Two trigger-pushed stems in this part connect pipette, pump and room air. Distances run back from each stem's spring seat.
- Stems: level, the lower 20.5 mm down and 6.27 mm further back. At rest each has a 2.97 mm land to 1.2, a 2.1 mm waist to 7, a needle that widens from 2.92 mm at 7.4 to 2.97 mm at 8.4 and ends at 10.7, a 2 x 1 O-ring, and a 5.4 mm head landing at 11.8. They enter from behind and travel 5 mm back.
- Room air at the waist shuts off after 0.6 mm (upper) and 4 mm (lower). The needle meters until 3.2 mm.
- Hose nipples, 2.56 mm: one per waist, one for the pipette 16 mm above, shared behind both rings.
- Springs: 8.3 mm inside.
- Trigger caps: 10.4 mm inside and 18.5 mm outside at their rear ends, which land on the block at 0 after 5 mm.
- Switches: 5.8 mm square, in housing pockets with rims 6.5 mm left of the stems' axes. The switches themselves start 5.3 mm left, and run from 2.2 to 9.7 (upper) and 7.2 (lower).
- Cover: welded over the rear, 10 mm wide, with a 7 mm wide rim that reaches 1 mm in.
- Housing: 3.15 mm sockets, 5.15 mm either side; 11.5 mm above the upper stem at 13.5, 10.5 mm below at 20.2.
- 30 N on either trigger.
- 30,000 yearly.

The slowest flow depends on the gap round a 2.97 mm needle, so the bores must be accurate. The block is moulded in acetal with stock in the bores, then drilled, and the bores are reamed to 3 mm H7. That leaves about 0.03 mm on the diameter.

Each bore opens into a 30° seat, from 3 to 4.4 mm across. The O-ring lifts off it and never slides. The seat's throat is at 10.6 mm, where the thin end of the needle's taper arrives after 3.2 mm of travel.

Slots 1.2 mm wide let room air in from the front. They end at 1.8 and 5.2 mm, so the land covers them after 0.6 and 4 mm. A 7 mm wide gallery, open at the rear for the stems, joins both seats to the pipette's port.

Four 3 mm pegs carry the block. With 30 N on the lower trigger, the lower pair takes 30 x 32 / 22 = 44 N. Each peg bends at 22 x 1.6 / 2.65 = 13 MPa, low for acetal.

The model, in FreeCAD:

```python
"""Valve block. Each bore joins a pump hose to the room by two slots at the front, and to the pipette's gallery by the seat at the rear.
With stock: as moulded. x runs down and z back, from the upper stem's spring seat"""

import math
import FreeCAD as App
import Part
from FreeCAD import Vector

RAKE = 17
LEAN = math.tan(math.radians(RAKE))
CAP_D = 13
CAP_PITCH = 20.5
BORE, BARREL_D, BARREL_L, GUIDE_L, TRAY_W, TRAY_T = 3, 8, 19, 5.5, 10, 4
GALLERY_W = 7
GALLERY_T = 2.5
STEM_HEAD = 5.4
WAIST = (1.2, 7)
SEAT_D, SEAT_Z, SEAT_ANGLE = 4.4, 11.8, 30
VENT_W, VENT_R, VENT_SHUTS = 1.2, 2.3, (0.6, 4)  # upper, lower: the travel at which the vent shuts
PORT_Z, PORT_D, PORT_ANGLES, PORT_BOSS = 7, 1.3, (35, -10), 5.5
NIPPLE_D = 2.5
NIPPLE_HOLE = 3.15
RISER, PEGS, PEG_D, PEG_L = 16, (-11.5, 10.5), 3, 3
VALVES = [(0, 0), (CAP_PITCH, CAP_PITCH * LEAN)]  # down, back
X, Y, Z = Vector(1, 0, 0), Vector(0, 1, 0), Vector(0, 0, 1)
FLIP = App.Rotation(X, 180)
PORTS = [  # suction, pressure, nose
    *(App.Placement(Vector(down, 0, back + PORT_Z), App.Rotation(Z, angle) * App.Rotation(Y, 90))
      * App.Placement(Vector(0, 0, PORT_BOSS), App.Rotation()) for (down, back), angle in zip(VALVES, PORT_ANGLES)),
    App.Placement(Vector(-RISER, 0, BARREL_L - TRAY_T - RISER * LEAN - 2), FLIP),
]


def turned(profile, place):
    """Revolves (diameter, height) points about the z axis of a place."""
    points = [Vector(d / 2, 0, z) for d, z in profile]
    face = Part.Face(Part.makePolygon(points + points[:1]))
    solid = face.revolve(Vector(0, 0, 0), Z, 360).removeSplitter()
    return solid.transformed(place.toMatrix())


def tapered(x0, x1, width, height, taper, place):
    """A rectangular bar from x0 to x1 that narrows along the z axis of a place."""
    wires = []
    for z in (0, height):
        inset = z * math.tan(math.radians(taper))
        a, b, y = x0 + inset, x1 - inset, width / 2 - inset
        wires.append(Part.makePolygon([Vector(a, -y, z), Vector(b, -y, z), Vector(b, y, z), Vector(a, y, z), Vector(a, -y, z)]))
    return Part.makeLoft(wires, True, True).transformed(place.toMatrix())


def slab(z, depth):
    """A wide layer that leans with the grip."""
    low, high = -40, 40
    points = [Vector(low, -20, z + low * LEAN), Vector(high, -20, z + high * LEAN),
              Vector(high, -20, z + depth + high * LEAN), Vector(low, -20, z + depth + low * LEAN)]
    return Part.Face(Part.makePolygon(points + points[:1])).extrude(Vector(0, 40, 0))


def raked(z, depth, width):
    """A slot-shaped layer that leans with the grip, from the hose riser to the lower valve."""
    r = width / 2
    a, b = Vector(-RISER, -r, -10), Vector(CAP_PITCH, -r, -10)
    c, d = Vector(CAP_PITCH, r, -10), Vector(-RISER, r, -10)
    slot = Part.Wire([
        Part.LineSegment(a, b).toShape(),
        Part.Arc(b, Vector(CAP_PITCH + r, 0, -10), c).toShape(),
        Part.LineSegment(c, d).toShape(),
        Part.Arc(d, Vector(-RISER - r, 0, -10), a).toShape(),
    ])
    return Part.Face(slot).extrude(Vector(0, 0, 50)).common(slab(z, depth))


stock = 0

tray, throat = BARREL_L - TRAY_T, SEAT_Z - (SEAT_D - BORE + stock / 2) / 2 / math.tan(math.radians(SEAT_ANGLE))

barrels = []
for (down, back), angle in zip(VALVES, PORT_ANGLES):
    barrel = turned([(0, -GUIDE_L), (BARREL_D - 1, -GUIDE_L), (BARREL_D, 0), (BARREL_D + 1, BARREL_L), (0, BARREL_L)],
                    App.Placement(Vector(down, 0, back), App.Rotation()))
    top = Vector(down, 0, back + BARREL_L)
    aimed = App.Placement(top, App.Rotation(Z, angle) * FLIP)
    barrel = barrel.multiFuse([
        tapered(0, PORT_BOSS + 0.15, 4.7, BARREL_L, 0.8, aimed),  # seat of the nipple
        tapered(-CAP_D / 2, 0, 1.8, BARREL_L, 0.8, aimed),  # stop of the cap
        # seats the spring, and shuts the switch in its pocket
        tapered(-0.9, 0.9, TRAY_W + 0.6, BARREL_L, 0.6, App.Placement(top, FLIP)),
    ])
    barrels.append(barrel.cut(slab(tray + TRAY_T / 2, 50)))

pegs = [Part.makeCylinder(PEG_D / 2, TRAY_W + 2 * PEG_L, Vector(down, -TRAY_W / 2 - PEG_L, tray + TRAY_T / 2 + down * LEAN), Y)
        for down in PEGS]
nose = turned([(0, -4), (5.6, -4), (5.4, 0), (0, 0)], PORTS[2])
block = raked(tray, TRAY_T, TRAY_W).multiFuse(barrels + pegs + [nose]).removeSplitter()

block = block.cut(raked(BARREL_L - GALLERY_T, 5, GALLERY_W))
for (down, back), shuts in zip(VALVES, VENT_SHUTS):
    block = block.cut(turned(
        [(0, -GUIDE_L), (BORE - stock / 2, -GUIDE_L), (BORE - stock, PORT_Z), (BORE - stock / 2, throat), (SEAT_D, SEAT_Z),
         (STEM_HEAD + 0.8, SEAT_Z), (STEM_HEAD + 1, BARREL_L), (0, BARREL_L)],
        App.Placement(Vector(down, 0, back), App.Rotation())))
    block = block.cut(tapered(-VENT_W / 2, VENT_W / 2, 2 * VENT_R, GUIDE_L + WAIST[0] + shuts, 0.5,
                              App.Placement(Vector(down, 0, back - GUIDE_L), App.Rotation())))
for port, hole in zip(PORTS, (PORT_D, PORT_D, NIPPLE_D)) if not stock else []:
    block = block.cut(turned(
        [(0, -PORT_BOSS), (hole, -PORT_BOSS), (hole, -NIPPLE_HOLE - 0.35), (NIPPLE_D, -NIPPLE_HOLE), (NIPPLE_D, 0), (5, 0), (5, 1), (0, 1)],
        port))
if stock:
    block = block.cut(turned([(0, -PORT_BOSS), (NIPPLE_D - 0.5, -PORT_BOSS), (NIPPLE_D - 0.3, 0), (0, 0)], PORTS[2]))

result = block
Part.show(result)
```
